- Two of these carry the heavy clear lid of a benchtop vacuum chamber; 4,000 a year.
- Datum: the top of the steel deck, directly under the hinge pin.
- Pin: 6 mm across, running sideways, nominally 20 mm up. Air pressure pulls the lid onto its seal, so the pin must be free to sink 0.3 mm and rise 0.6 mm.
- Deck: 3 mm thick, with 4.5 mm holes 12 mm in front of the pin and 4 mm behind; reached from below.
- Housing: a window 11 mm wide, from 18.5 in front of the pin to 10.5 behind, up to height 4.
- Lid: a notch 11 mm wide that ends 26 mm in front of the pin and swings through 107°.
- Load: a 100 N pull on the locked lid's front edge puts 100 x 289/46 = 628 N on the lock. The lock is 46 mm in front of the right hinge, whose pin is pressed down with about 590 N.
- Spills, wiping, daily use.

The lid has to settle on its seal and not on its hinges, so the pin runs in an upright slot. The slot is 6.3 mm wide and 6.9 long, from 16.7 to 23.6 mm above the deck, which gives the 0.3 mm down and 0.6 mm up. Fore and aft the pin has only 0.3 mm.

- The block is 10 mm aluminium plate, slotted on the mill and powder-coated, with the slot, the underside of the foot and both threads masked. A coat of about 0.08 mm in the slot would leave the pin only 0.22 mm to sink, one under the foot would lift the block and take as much again, and the threads would clog. It fits the 11 mm notch and window with room for play.
- Pressure under the pin is 590/(6 x 10) = 10 MPa, low for 6061-T6.
- The foot is 28 mm long and stands straight on the deck, so the load does not pass through the plastic housing.
- Two M4 threads, 16 mm apart, open downward. They are 9 mm deep, and the drill's point stops 4 mm below the slot. No screw shows on top, where spills land.
- The upper corners are rounded to 6 mm.

CAD program (build123d, mm):

```python
"""Hinge block."""

from build123d import *

top_z = 202
wall = 3
deck_z = top_z - wall
hinge_y = 145
hinge_z = 219
hinge_w = 10
hinge_screws = (133, 149)
hinge_sink = 0.3
hinge_rise = 0.6
CUT = Mode.SUBTRACT


def turned(shape):
    """A solid of revolution about z through the (radius, z) points."""
    with BuildPart() as p:
        with BuildSketch(Plane.XZ):
            with BuildLine():
                Polyline((0, shape[0][1]), *shape, (0, shape[-1][1]), close=True)
            make_face()
        revolve()
    return p.part


def rod(at, way, d, length):
    return Solid.make_cylinder(d / 2, length, Plane(at, z_dir=way))


def drilled(at, way, d, depth):
    """A blind hole with a drill's point."""
    return Plane(at, z_dir=way).location * turned([(d / 2, 0), (d / 2, depth)]).fuse(Solid.make_cone(d / 2, 0, 0.3 * d, Plane.XY.offset(depth)))


def hinge_blank():
    """The origin lies on the deck, under the pin."""
    with BuildPart() as p:
        with BuildSketch(Plane.YZ):
            with Locations((-18, 0)):
                Rectangle(28, 29, align=Align.MIN)
            fillet(vertices().group_by(Axis.Y)[-1], 6)
        extrude(amount=hinge_w / 2, both=True)
    return p.part


def hinge_slot():
    with BuildSketch() as s:
        with Locations((0, (hinge_rise - hinge_sink) / 2)):
            SlotOverall(6 + hinge_sink + hinge_rise, 6.3, rotation=90)
    return s.sketch


with BuildPart() as p:
    add(hinge_blank())
    with BuildSketch(Plane.YZ), Locations((0, hinge_z - deck_z)):
        add(hinge_slot())
    extrude(amount=hinge_w, both=True, mode=CUT)
    for y in hinge_screws:
        add([drilled((0, y - hinge_y, 0), (0, 0, 1), 3.3, 11.5), rod((0, y - hinge_y, 0), (0, 0, 1), 4, 9)], mode=CUT)

result = p.part
```
